- Carries fretboard, nut and four tuning pegs of a ukulele. 40 a year.
- Datum: body joint, on the centreline at the soundboard's outer face.
- Body end: flat 3.8 mm each way, then curving away at 185 mm radius. The back's glue line is 48 mm deep; a 2.5 mm cap covers the heel.
- Two 6 mm dowels project 14 mm, at 8 and 19 mm deep.
- Fretboard: 44.5 mm wide at the joint, 35 mm at 173 mm; a 5 mm nut follows.
- Pegs: 7 mm holes, 11.5 mm grip including a 1.5 mm face plate; 22 mm buttons turn behind.
- Strings must fall more than 8° behind the nut, and run about 4 mm in front of the plate.
- Loads: 220 N from four strings; 0.35 N m at each peg.
- Reach: 300 mm at most.
- Held in the hand.

The heel needs 45.5 mm of depth. With the head leaning back 13°, its tip is only 35 mm deep, so heel, shaft and head come from one walnut block without a scarf joint. At that angle the strings fall 11 to 12°. The shape is routed from behind with a ball cutter. From there the head's flanks are undercut, by up to 4° and about 0.5 mm a side where the throat widens, so they are routed with the head's face laid level, which stands them upright.

The shaft tapers from about 16 mm deep near the heel to 13 at the nut. The throat just past the nut is weakest: as a half ellipse 38 mm wide and 11.4 deep it sees about 220 × 10/470 = 4.7 MPa.

The head is 10 mm thick, which makes up the pegs' grip with the plate. Holes stand 30 and 34 mm apart and 36.5 mm along, leaving at least 8 mm between turning buttons. The head ends in a three-pointed crown, 289 mm from the joint. The heel face is cut to the body's curve. Dowel holes are 6.1 mm wide and 15 deep, with room for glue.

The model, in FreeCAD:

```python
"""Neck."""

import math
import FreeCAD as App
import Part
from FreeCAD import Vector

BOUTS = [(146, 11), (62, 97), (159, 18), (28, -63), (138, 10), (47, 101), (185, 6)]
TAIL_FLAT = 4
TAIL_DEPTH = 57
EDGE_R = 1
DOWEL_IN_NECK = 14
DOWEL_Z = (8, 19)
DOWEL_HOLE, DOWEL_ROOM = 6.1, 1  # for the glue
SCALE = 346
NUT_Y = SCALE / 2
NUT_W, JOINT_W = 35, 44.5
NUT_T, NECK_DEPTH = 5, (13, 17)  # deep at the nut and at the body
HEEL_H = 45.5
CAP_L, CAP_W = 10, 10.5
HEAD_ANGLE = 13
HEAD_T = 10
HEAD_L, CROWN_DROP, CROWN_W, CROWN_R, CORNER_R = 113.5, 9, 58.5, 50, 1.5
PEG_HOLE = 7
PEGS = [(-15, 35), (-17, 71.5), (17, 71.5), (15, 35)]  # on the head, from the A string to the G string
HEAD = App.Placement(Vector(0, NUT_Y + NUT_T, 0), App.Rotation(Vector(1, 0, 0), HEAD_ANGLE))
ROUND = 0.55  # the fullness of a quarter circle


def half_width(y):
    return (JOINT_W + (NUT_W - JOINT_W) * y / NUT_Y) / 2


def shaft_row(y):
    return y, 0, y, NECK_DEPTH[1] + (NECK_DEPTH[0] - NECK_DEPTH[1]) * y / NUT_Y, half_width(y), 2, 0.3, ROUND


def head_row(y, half, depth=HEAD_T, side=HEAD_T - CORNER_R, flat=None):
    foot, crest = (HEAD.multVec(Vector(0, y, z)) for z in (0, depth))
    return foot.y, foot.z, crest.y, crest.z, half, side, flat or half - CORNER_R, ROUND


HEEL = [
    (-10, HEEL_H, CAP_L, HEEL_H, CAP_W / 2, 14, 0.3, ROUND),
    (-10, 29, 11.2, 37, 8, 7, 0.3, 0.47),
    (-9, 11, 14, 29.5, 17, 3, 0.3, 0.33),
    (-4, 0, 19, 23.3, half_width(0), 2, 0.3, 0.33),
    (15, 0, 26.5, 18.9, half_width(15), 2, 0.3, 0.44),
    (32, 0, 36.5, 16.8, half_width(32), 2, 0.3, 0.52),
    shaft_row(48),
    shaft_row(62),
]
SHAFT = [HEEL[-1], shaft_row(160)]
THROAT = [SHAFT[-1], shaft_row(169), head_row(0, 17.5, 13.2, 2, 0.8), head_row(10, 19.1, 11.4, 3, 5),
          head_row(20, 22.2, 10.4, 5.3, 13.5), head_row(30, 25.2, HEAD_T, 7.6, 22), head_row(40, 26.5)]
HEADSTOCK = [THROAT[-1], head_row(55, 27.3), head_row(80, 28.3), head_row(120, 29.7)]
FOOT = 3  # the sections run on past the faces that trim them


def rim():
    """The arcs of the right half of the outline, from tail to neck, each as its middle and end."""
    arcs = []
    x, y, heading = TAIL_FLAT, 0, 0
    for radius, angle in BOUTS:
        r = math.copysign(radius, angle)
        cx, cy = x - r * math.sin(heading), y + r * math.cos(heading)
        middle, end = (
            (cx + r * math.sin(a), cy - r * math.cos(a))
            for a in (heading + math.radians(angle) / 2, heading + math.radians(angle))
        )
        arcs.append((middle, end))
        (x, y), heading = end, heading + math.radians(angle)
    return arcs


BODY_L = rim()[-1][1][1]


def line(a, b):
    return Part.LineSegment(a, b).toShape()


def bezier(poles):
    curve = Part.BezierCurve()
    curve.setPoles(poles)
    return curve.toShape()


def body_block():
    right, left = Vector(TAIL_FLAT, -BODY_L, 0), Vector(-TAIL_FLAT, -BODY_L, 0)
    tail = line(left, right)
    right_arcs, left_arcs = [], []
    for (mx, my), (ex, ey) in rim():
        right_end, left_end = Vector(ex, ey - BODY_L, 0), Vector(-ex, ey - BODY_L, 0)
        right_arcs.append(Part.Arc(right, Vector(mx, my - BODY_L, 0), right_end).toShape())
        left_arcs = [Part.Arc(left_end, Vector(-mx, my - BODY_L, 0), left).toShape(), *left_arcs]
        right, left = right_end, left_end
    outline = Part.Wire([tail, *right_arcs, line(right, left), *left_arcs])
    return Part.Face(outline).extrude(Vector(0, 0, TAIL_DEPTH))


def neck_section(foot_y, foot_z, crest_y, crest_z, half, side, flat, full):
    rise = Vector(0, crest_y - foot_y, crest_z - foot_z)
    depth = rise.Length
    shoulder = side + full * (depth - side)
    crest = flat + full * (half - flat)

    def at(x, h):
        return Vector(x, foot_y + rise.y * h / depth, foot_z + rise.z * h / depth)

    return Part.Wire([
        line(at(half, -FOOT), at(half, side)),
        bezier([at(half, side), at(half, shoulder), at(crest, depth), at(flat, depth)]),
        line(at(flat, depth), at(-flat, depth)),
        bezier([at(-flat, depth), at(-crest, depth), at(-half, shoulder), at(-half, side)]),
        line(at(-half, side), at(-half, -FOOT)),
        line(at(-half, -FOOT), at(half, -FOOT)),
    ])


def faired(rows, steps=3):
    """More sections between the given ones, on curves that never overshoot them."""
    rates = [[v - u for u, v in zip(a, b)] for a, b in zip(rows, rows[1:])]
    slopes = [rates[0], *([2 * p * q / (p + q) if p * q > 0 else 0 for p, q in zip(a, b)] for a, b in zip(rates, rates[1:])), rates[-1]]
    return [[u + t * t * (3 - 2 * t) * rate + t * (1 - t) * ((1 - t) * p - t * q) for u, rate, p, q in zip(rows[k], rates[k], *slopes[k:k + 2])]
            for k in range(len(rates)) for t in (n / steps for n in range(steps))] + [rows[-1]]


def neck_lofts():
    """Heel, shaft, throat and head, before their faces are trimmed."""
    return [Part.makeLoft([neck_section(*row) for row in rows], True, False, False, 8)
            for rows in (faired(HEEL), SHAFT, faired(THROAT), HEADSTOCK)]


def crown_block():
    def at(x, y):
        return HEAD.multVec(Vector(x, y, -2 * HEAD_T))

    low = HEAD_L - CROWN_DROP
    chord = math.hypot(CROWN_W / 2, CROWN_DROP)
    sagitta = CROWN_R - math.sqrt(CROWN_R ** 2 - (chord / 2) ** 2)
    mx = CROWN_W / 4 - sagitta * CROWN_DROP / chord
    my = HEAD_L - CROWN_DROP / 2 - sagitta * CROWN_W / 2 / chord
    point, right, left = at(0, HEAD_L), at(CROWN_W / 2, low), at(-CROWN_W / 2, low)
    around = Part.makePolygon([
        right, at(CROWN_W, low), at(CROWN_W, 2 * HEAD_L), at(-CROWN_W, 2 * HEAD_L), at(-CROWN_W, low), left,
    ])
    outline = Part.Wire([
        Part.Arc(point, at(mx, my), right).toShape(),
        *around.Edges,
        Part.Arc(left, at(-mx, my), point).toShape(),
    ])
    return Part.Face(outline).extrude(HEAD.Rotation.multVec(Vector(0, 0, 4 * HEAD_T)))


def on_crown(edge):
    """Whether it is an edge of the crown to round: not at the head plate, nor the point in the middle."""
    p = HEAD.inverse().multVec(edge.CenterOfMass)
    return p.y > HEAD_L - CROWN_DROP - 1 and p.z > EDGE_R and abs(p.x) > EDGE_R


def make_neck():
    heel, *others = neck_lofts()
    neck = heel.multiFuse(others)

    # the faces for fretboard and head plate
    bend, tip = HEAD.Base, HEAD.multVec(Vector(0, 2 * HEAD_L, 0))
    profile = [(-HEEL_H, 0), (-HEEL_H, -HEEL_H), (tip.y, -HEEL_H), (tip.y, tip.z), (bend.y, 0), (-HEEL_H, 0)]
    outline = Part.makePolygon([Vector(-CROWN_W, y, z) for y, z in profile])
    neck = neck.cut(Part.Face(outline).extrude(Vector(2 * CROWN_W, 0, 0)))

    # the heel fits the body's shoulders
    neck = neck.cut(body_block())

    # crown and peg holes
    neck = neck.cut(crown_block())
    normal = HEAD.Rotation.multVec(Vector(0, 0, 1))
    for x, y in PEGS:
        start = HEAD.multVec(Vector(x, y, -2 * HEAD_T))
        neck = neck.cut(Part.makeCylinder(PEG_HOLE / 2, 4 * HEAD_T, start, normal))
    neck = neck.makeFillet(EDGE_R, [edge for edge in neck.Edges if on_crown(edge)])

    for z in DOWEL_Z:
        neck = neck.cut(
            Part.makeCylinder(DOWEL_HOLE / 2, DOWEL_IN_NECK + DOWEL_ROOM, Vector(0, 0, z), Vector(0, 1, 0))
        )
    return neck


result = make_neck()
Part.show(result)
```
